A cabinet on wheels holds a 2.2 kW motor and a belt drive, and this panel closes its back. The opening is 652 mm wide and 596 mm high, with a lip 12 mm behind the frame's face all round. Four M6 threaded standoffs stand 21 mm in from the sides and 28 mm from the upper and lower edges; they end 0.8 mm behind the frame's face. The panel must let the motor's heat out but keep falling dust and drips from getting in. From 512 mm above the opening's lower edge upward it is also the guard for the belts, so nothing may be open there. It comes off whenever the belts are changed, and one person handles it. It carries no load but knocks. We need 800 a year.

The panel only has to keep its shape, so I take 0.8 mm DC01 and get the stiffness from four flanges, 12 mm deep, that reach back to the opening's lip. At 647 x 591 mm it leaves 2.5 mm of gap all round. Four 6.6 mm holes match the standoffs.

For the heat there are 40 louvres in four columns of ten, each 80 mm long and standing out 5 mm. They open downward, so dust and drips run off over them. Their mouths add up to about 125 cm². The top row ends about 335 mm above the opening's lower edge, well under the belts, and the sheet above is closed.

A turret press punches the blank and forms each louvre with one standard tool, so 800 a year needs no die of its own. The flanges are folded afterwards on the brake.

The part in build123d (millimetres):

```python
"""Rear panel. The origin is the middle of the opening, in the plane of the frame's face; y points up and z out of the cabinet. SILL_Z, REAR_LINTEL_Z, REAR_PANEL_Z and LOUVRE_Z are heights above the floor; the opening's lower edge is at SILL_Z."""

import math
from build123d import *

SKIN_T = 0.8
CAB_L = 790
SILL_Z = 132
REAR_LINTEL_Z = 728  # the rear opening reaches up past the belts
LEFT_POST = 74
RIGHT_POST = 64
MID_POST_X, MID_POST_W = 53.5, 55
LEFT_BAY = (-CAB_L / 2 + LEFT_POST, MID_POST_X - MID_POST_W / 2)
RIGHT_BAY = (MID_POST_X + MID_POST_W / 2, CAB_L / 2 - RIGHT_POST)
LONG_RAIL = RIGHT_BAY[1] - LEFT_BAY[0]
REBATE = 12
GAP = 2.5
REAR_OPENING_H = REAR_LINTEL_Z - SILL_Z
REAR_PANEL_Z = SILL_Z + REAR_OPENING_H / 2
PANEL_SCREW = (21, 28)  # from the corner of the opening
LOUVRE_L, LOUVRE_W, LOUVRE_H = 80, 10, 5
LOUVRE_X, LOUVRE_Z, LOUVRE_PITCH, LOUVRE_ROWS = (-215, -75, 75, 215), 385, 17, 10
TOP = (Align.CENTER, Align.CENTER, Align.MAX)


def tan(degrees):
    return math.tan(math.radians(degrees))


def outline(points, radius=0):
    """A face with these corners, each rounded by its third number or else by radius."""
    face = Face(Wire.make_polygon([(*p[:2], 0) for p in points]))
    face = face if face.normal_at().Z > 0 else Face(Wire.make_polygon([(*p[:2], 0) for p in reversed(points)]))
    radii = {p[:2]: (*p, radius)[2] for p in points}
    for r in sorted(set(radii.values()) - {0}):
        face = face.fillet_2d(r, [face.vertices().sort_by_distance(p)[0] for p in radii if radii[p] == r])
    return face


def folded(points, t):
    """The section of a folded sheet: one face follows the points, the metal lies to their left (t > 0) or right, inside radii are t."""
    p = [Vector(*q) for q in points]
    ways = [(b - a).normalized() for a, b in zip(p, p[1:])]
    across = [Vector(-w.Y, w.X) * t for w in ways]
    edges = [Edge.make_line(p[0], p[0] + across[0]), Edge.make_line(p[-1], p[-1] + across[-1])]
    for side in (0, 1):
        here = p[0] + across[0] * side
        for corner, a, b, na, nb in zip(p[1:], ways, ways[1:], across, across[1:]):
            corner += (na + nb) * (side / (1 + a.dot(b)))
            r = abs(t) * (2 if (a.cross(b).Z * t > 0) != bool(side) else 1)
            half = a.get_angle(b) / 2
            start, end = corner - a * r * tan(half), corner + b * r * tan(half)
            middle = corner + (b - a).normalized() * r * (1 / math.cos(math.radians(half)) - 1)
            edges += [Edge.make_line(here, start), Edge.make_three_point_arc(start, middle, end)]
            here = end
        edges.append(Edge.make_line(here, p[-1] + across[-1] * side))
    return Face(Wire.combine(edges)[0])


def pan(length, width, depth, t, short=()):
    """A sheet with its outer face on z = 0 and four flanges folded down, closed at the corners but for a seam of 0.3. Those at the angles in short end where a further bend begins."""
    with BuildPart() as part:
        Box(length - 4 * t, width - 4 * t, t, align=TOP)
        for turn, span, reach, wing in ((0, length, width, 0), (90, width, length, t + 0.3), (180, length, width, 0), (270, width, length, t + 0.3)):
            deep = depth - t if turn in short else depth
            flange = folded([(reach / 2 - 3 * t, 0), (reach / 2, 0), (reach / 2, -deep)], -t)
            extrude(Rot(0, 0, turn) * (Plane.YZ * flange), span / 2 - 2 * t, both=True)
            with Locations(Rot(0, 0, turn) * Pos(0, (reach - t) / 2, -2.5 * t)):
                Box(span - 2 * wing, t, deep - 2.5 * t, align=TOP)
    return part.part


def corners(length, width):
    return [(i * length / 2, k * width / 2) for k in (-1, 1) for i in (-1, 1)]


def panel_screws(width, height):
    return corners(width - 2 * PANEL_SCREW[0], height - 2 * PANEL_SCREW[1])


def plain_panel(width, height):
    with BuildPart() as part:
        add(pan(width - 2 * GAP, height - 2 * GAP, REBATE, SKIN_T))
        with Locations(*panel_screws(width, height)):
            Hole(6.6 / 2)
    return part.part


def louvre(lift):
    """The hood's underside (lift 0) or top; it opens toward -y."""
    with BuildPart() as part:
        extrude(Plane.YZ * outline([(-LOUVRE_W / 2, 0), (LOUVRE_W / 2, 0), (LOUVRE_W / 2, lift + 0.01), (-LOUVRE_W / 2, lift + LOUVRE_H)]), LOUVRE_L / 2, both=True)
        ends = [(-LOUVRE_L / 2, 0), (LOUVRE_L / 2, 0), (LOUVRE_L / 2, lift + 0.01), (LOUVRE_L / 2 - LOUVRE_H - 1, lift + LOUVRE_H + 1),
                (LOUVRE_H + 1 - LOUVRE_L / 2, lift + LOUVRE_H + 1), (-LOUVRE_L / 2, lift + 0.01)]
        extrude(Plane.XZ * outline(ends), LOUVRE_W, both=True, mode=Mode.INTERSECT)
    return part.part


def louvre_rows():
    return [LOUVRE_Z - REAR_PANEL_Z + LOUVRE_PITCH * (k - (LOUVRE_ROWS - 1) / 2) for k in range(LOUVRE_ROWS)]


hood, opening = louvre(SKIN_T), louvre(0)
with BuildPart() as part:
    add(plain_panel(LONG_RAIL, REAR_OPENING_H))
    with Locations(*[(x, y, -SKIN_T) for x in LOUVRE_X for y in louvre_rows()]):
        add(hood)
        add(opening, mode=Mode.SUBTRACT)

result = part.part
```
